- Holds two slotted aluminium profiles square to each other in the inside corner of a cart's frame.
- Both faces are at least 45 mm wide. Each has a 10 mm slot for M8 slot nuts, which runs away from the corner or, on the cart's deck and rear legs, parallel to it.
- Datum: the inside corner. The frame's 45 mm grid puts one nut on each face 22.5 mm from it.
- The M8 button heads are 14 mm across and 4.4 mm high, and a straight key must reach both.
- Worst load: an upright 45 mm deep, tipped by 9.5 N m when the loaded cart bumps its dock.
- Needed: 3,200 a year, all alike.

With 3,200 alike, I want a shape that comes off a bar. The bracket is a 40 mm slice of a solid triangular extrusion in 6063. Its legs are 45 mm long, one grid step, and 6 mm thick at the tips. The slice is 5 mm narrower than the profile, so it never stands proud.

Each leg gets a 16 mm seat drilled down to 6 mm of remaining thickness, then a 9 mm hole. The seat clears the 14 mm head and leaves 12 mm of solid cheek on either side, which braces the corner like two gussets. The heads don't meet, and each key comes in square to its face through the sloping side.

Tipping by 9.5 N m lifts the upright's edge with 9.5 / 0.045 = 211 N. The bracket pries about its far tip, 45 mm out, with the screw at half that distance, so the screw sees about 420 N. An M8 hardly notices.

The model, in CadQuery:

```python
"""Corner bracket."""

import cadquery as cq

G = 45  # profile grid
PLATE_T = 6
M8_HOLE = 9
BRACKET_W = 40
BRACKET_SEAT = 16

BRACKET = [(0, 0), (G, 0), (G, PLATE_T), (PLATE_T, G), (0, G)]

bracket = (
    cq.Workplane("XZ")
    .polyline(BRACKET)
    .close()
    .extrude(BRACKET_W / 2, both=True)
    .copyWorkplane(cq.Workplane("XY", origin=(0, 0, G)))
    .pushPoints([(G / 2, 0)])
    .cboreHole(M8_HOLE, BRACKET_SEAT, G - PLATE_T)
    .copyWorkplane(cq.Workplane("YZ", origin=(G, 0, 0)))
    .pushPoints([(0, G / 2)])
    .cboreHole(M8_HOLE, BRACKET_SEAT, G - PLATE_T)
)

result = bracket
```
